To trim the nose of an underwater cleaning robot, each side needs a buoyant body that gives about 1 N of lift at up to 4 m depth. The room lies between the chassis' front wall and a filter canister that is lifted out past it, 16.6 mm behind that wall. Sideways it runs from 6 mm off the robot's centre line, where a screwdriver must pass, to the side wall at 125 mm. Heights count from the floor's upper edge, at the front wall: the nose covers the front few millimetres of the room at 86 mm. Two upright tapered pegs, 3.9 mm at the tip, end at 42 mm; they stand 36 and 96 mm from the centre line, 7.8 mm behind the front wall. We need 40,000 a year, and left and right should be the same piece.

Lift is volume, so I fill the room as far as its neighbours allow: 116 mm wide, 14.6 mm deep and 83 mm high. Less the taper and the peg holes that is about 130 cm³, or 1.3 N before the foam's own weight. Closed cells keep the water out.

The rear face stays 1.5 mm clear of the canister, which has to slide past. The top ends below the nose, which then traps the float.

Two blind holes take the pegs. They are about 0.26 mm tighter than the pegs, so the foam grips by itself and needs no screw or glue. They lie 30 mm to each side of the middle, which makes one piece fit left and right.

The block is moulded to shape. All sides taper slightly toward the foot, the upright edges have 3 mm radii, and the holes open at the same end, so it leaves a plain two-part mould.

The model, in CadQuery:

```python
"""Front float. It stands before the canister, trapped under the nose.

x counts from the middle between its pegs, 66 mm off the robot's centre line. The floor's upper edge, at the front wall, lies at y = -124.9, z = 98.
"""

import cadquery as cq

DRAFT = 0.01  # per mm of depth, 0.6 degrees
FLOAT_PEG_D = 4.4
FRONT_FLOAT_X, FRONT_FLOAT_Y, FRONT_FLOAT_Z, FRONT_PEGS, FRONT_PEG_TOP = (8, 124), (-124.4, -109.8), (99, 182), (36, 96), 140


def rounded(width, depth, radius):
    return cq.Sketch().rect(width, depth).vertices().fillet(radius)


def post(x, y, diameter, start, end):
    """A drafted post that has its diameter at the free end."""
    return (
        cq.Workplane("XZ", origin=(x, y, 0))
        .polyline([(0, start), (diameter / 2 + DRAFT * abs(end - start), start), (diameter / 2, end), (0, end)])
        .close()
        .revolve(360, (0, 0, 0), (0, 1, 0))
    )


half, (foot, top) = (FRONT_FLOAT_X[1] - FRONT_FLOAT_X[0]) / 2, FRONT_FLOAT_Z
depth, middle = FRONT_FLOAT_Y[1] - FRONT_FLOAT_Y[0], sum(FRONT_FLOAT_Y) / 2
inset = DRAFT * (top - foot)

result = (
    cq.Workplane("XY", origin=(0, middle, foot))
    .placeSketch(
        rounded(2 * (half - inset), depth - 2 * inset, 3 - inset),
        rounded(2 * half, depth, 3).moved(cq.Location(cq.Vector(0, 0, top - foot))),
    )
    .loft(ruled=True)
)
for x in FRONT_PEGS:
    result = result.cut(post(x - sum(FRONT_FLOAT_X) / 2, middle, FLOAT_PEG_D - 0.8, foot - 1, FRONT_PEG_TOP + 2))
```
